- The load-bearing part inside a delivery robot's screen head; the plastic shells hang on it.
- Datum: the centre of the glass, with "up" along the screen and "back" square to it.
- Neck: the robot's steel bracket has its face 58.5 back, with four M5 clearance holes 28 either side, 66 and 86 down. A 16 mm panel socket for the cables sits between them, 76 down.
- Shells: joined by four 2.9 mm screws through this part, at 75 either side and 105 up, and 54 either side and 117 down. Inside they leave 174 x 254 mm.
- Electronics board: four M3 on 100 x 70, centred 22 up. Its cables come from the socket and from the screen side.
- Ceiling camera: looks up, 78 back; its base is 92 up, with two M3 holes 22 apart.
- Load: 90 N pushing back at the head's top edge. 800 a year.

A push at the top of the head has to reach four neck screws near its bottom. The upper shell screws pass on about 100 N, and the lower neck screws then pull with some 440 N each. That is work for steel: a 3 mm S235 plate, laser cut and zinc plated.

Pressed-in M5 standoffs, 25 long, bridge the distance to the neck bracket, so the plate lies 33.5 mm behind the glass and the plastic back isn't squeezed. Smaller standoffs carry the board.

A window of 44 x 110 lets cables through from the screen side. It leaves two strips 40 wide, the weakest place: 99 N × 138 mm = 13.7 N m, about 115 N/mm² if the shells give no help. That is half the yield point, so I don't widen it.

The plate is 124 wide, with ears only at the upper shell screws. A tongue between them is bent back as a shelf for the ceiling camera, which saves a bracket.

The part in FreeCAD (millimetres):

```python
"""Head frame."""

import math

import FreeCAD as App
import Part
from FreeCAD import Vector

HEAD_WALL = 2.5
BACK_D = 56
HEAD_SCREWS = ((-75, 105), (75, 105), (-54, -117), (54, -117))
NECK_STANDOFF = 25
SKY_EYE_Y = 92
SKY_EYE_Z = 78
HEAD_BOARD_Y = 22
HEAD_BOARD_BOLTS = (100, 70)
HEAD_FRAME_Z = BACK_D + HEAD_WALL - NECK_STANDOFF
NECK_X = 28
NECK_Y = (-86, -66)
NECK_PLUG_D = 16
NECK_SHEET = 3
CLEAR = {3: 3.4, 4: 4.5, 5: 5.5, 6: 6.6, 8: 9}
STANDOFF = {3: 4.2, 5: 7.1}
SIDES = (1, -1)


def polygon(points, radii):
    """A closed outline with one radius for each corner."""
    corners = []
    for i, (p, r) in enumerate(zip(points, radii)):
        if not r:
            corners.append((p,))
            continue
        a = (points[i - 1] - p).normalize()
        b = (points[(i + 1) % len(points)] - p).normalize()
        angle = a.getAngle(b) / 2
        reach = r / math.tan(angle)
        middle = p + (a + b).normalize() * (r / math.sin(angle) - r)
        corners.append((p + a * reach, middle, p + b * reach))
    edges = []
    for i, corner in enumerate(corners):
        edges.append(Part.LineSegment(corners[i - 1][-1], corner[0]).toShape())
        if len(corner) == 3:
            edges.append(Part.Arc(*corner).toShape())
    return Part.Face(Part.Wire(edges))


def holes(d, points):
    """Cutters through the flat sheet."""
    return [Part.makeCylinder(d / 2, NECK_SHEET, Vector(x, y, HEAD_FRAME_Z)) for x, y in points]


def pattern(pitch, at=(0, 0)):
    """Four holes on a rectangle."""
    return [(at[0] + i * pitch[0] / 2, at[1] + j * pitch[1] / 2) for i in SIDES for j in SIDES]


NECK_SCREWS = [(i * NECK_X, y) for i in SIDES for y in NECK_Y]
NECK_WAY = (0, sum(NECK_Y) / 2)
HEAD_BOARD_SCREWS = pattern(HEAD_BOARD_BOLTS, (0, HEAD_BOARD_Y))
SKY_SCREWS = [i * 11 for i in SIDES]

tab, (x, y) = 17, HEAD_SCREWS[1]
half = ((62, -123), (62, y - 16), (x + 6, y - 16), (x + 6, y + 6), (tab + 3, y + 6), (tab + 3, SKY_EYE_Y - 7))
outline = [Vector(u, v, HEAD_FRAME_Z) for u, v in [*half, *((-u, v) for u, v in half[::-1])]]
frame = polygon(outline, (5, 4, 4, 5, 2, 1, 1, 2, 5, 4, 4, 5)).extrude(Vector(0, 0, NECK_SHEET))

# Shelf for the ceiling camera
section = (
    (SKY_EYE_Y - 12, HEAD_FRAME_Z),
    (SKY_EYE_Y, HEAD_FRAME_Z),
    (SKY_EYE_Y, SKY_EYE_Z + 16),
    (SKY_EYE_Y - NECK_SHEET, SKY_EYE_Z + 16),
    (SKY_EYE_Y - NECK_SHEET, HEAD_FRAME_Z + NECK_SHEET),
    (SKY_EYE_Y - 12, HEAD_FRAME_Z + NECK_SHEET),
)
shelf = polygon([Vector(-tab, v, w) for v, w in section], (0, 2 * NECK_SHEET, 0, 0, NECK_SHEET, 0))
frame = frame.fuse(shelf.extrude(Vector(2 * tab, 0, 0))).removeSplitter()

cutters = [
    Part.makeCylinder(CLEAR[3] / 2, NECK_SHEET, Vector(u, SKY_EYE_Y, SKY_EYE_Z), Vector(0, -1, 0))
    for u in SKY_SCREWS
]
window = [Vector(u, v, HEAD_FRAME_Z) for u, v in ((-22, -41), (22, -41), (22, 69), (-22, 69))]
cutters.append(polygon(window, (8, 8, 8, 8)).extrude(Vector(0, 0, NECK_SHEET)))
for d, points in ((CLEAR[3], HEAD_SCREWS), (STANDOFF[5], NECK_SCREWS), (STANDOFF[3], HEAD_BOARD_SCREWS), (NECK_PLUG_D + 0.2, [NECK_WAY])):
    cutters += holes(d, points)

result = frame.cut(cutters)
Part.show(result)
```
